Carries the thumb's push from a pipette's ejector button down to the collar that strips off the tip.
- Datum: underside of the handle's web, z = 0; all on one straight line.
- Guides: 3 mm holes at z 0 to 1.5 and 44.3 to 47.3.
- Button: bore 2.48, z 75 to 87, pressed on for good.
- Return spring: 3.7 inside, between upper guide and button.
- Stop: a bought ring, 0.5 thick, for a 1.9 mm groove; it rests against z = 0 when released.
- Collar: floor at z -12.3. Two hooks leave a slot 2.7 wide and 1.6 high, close above it to a 1.7 mm round with a 1.3 throat, and are 1.6 thick. The collar twists on sideways, clicks, and must come off by hand.
- Travel 6 mm; push 25 N; a pull of up to 60 N when the tip lets go.
- Ethanol, 121 °C steam. 30,000 a year.

Everything lies on one line, so a straight 2.5 mm bar of 303 stainless does the job, cut to 99.3 mm and turned at its ends. It runs in the 3 mm holes with 0.25 mm all round. Between the guides it would buckle only at about 2000 N, far above the 25 N push.

The pull governs the lower end. It passes through a 1.6 mm neck of 2.0 mm²: 60 N gives 30 MPa, which 303 bears easily. The neck is 2 long, for hooks 1.6 thick, and it springs the 1.3 throat open for the click. The head below it is 1.5 high with a square shoulder; a sloping one would spread the hooks and let go. Its end is tapered, to find the slot.

The stop ring's groove is 0.55 wide, with its upper edge at z 0. The top is chamfered to enter the button, and knurled below that so that it bites.

The part in OpenSCAD (millimetres):

```openscad
// Ejector rod. A square-shouldered head for the collar's bayonet and a groove for the stop ring below; above, the knurl for the button is drawn plain.
// The rod is drawn from its lower end, z = 0 here, which lies at z -12.3 from the web's underside. Names that end in _z are heights above the tip's orifice.

$fn = 96;

handle_z = 176.5;
web_z = 192.5;
wall = 1.5;
lug_t = 2.2;
wire_d = 2.5;
wire_z = handle_z + lug_t;
wire_top_z = 278;
rod_head_h = 1.5;
neck_d = 1.6;
neck_h = 2;
rod_lead = 0.8;
ring_groove = [1.9, 0.55];  // diameter, height
stop_ring_z = web_z - wall;

r = wire_d / 2;
neck = neck_d / 2;
groove = ring_groove[0] / 2;
top = wire_top_z - wire_z;
ring = stop_ring_z - wire_z;

module rod() {
    // Half section through [radius, height] points
    rotate_extrude()
        polygon([
            [0, 0],
            [neck, 0],
            [r, rod_lead],
            [r, rod_head_h],
            [neck, rod_head_h],
            [neck, rod_head_h + neck_h],
            [r, rod_head_h + neck_h + rod_lead],
            [r, ring - ring_groove[1]],
            [groove, ring - ring_groove[1]],
            [groove, ring],
            [r, ring],
            [r, top - rod_lead],
            [neck, top],
            [0, top]
        ]);
}

rod();
```
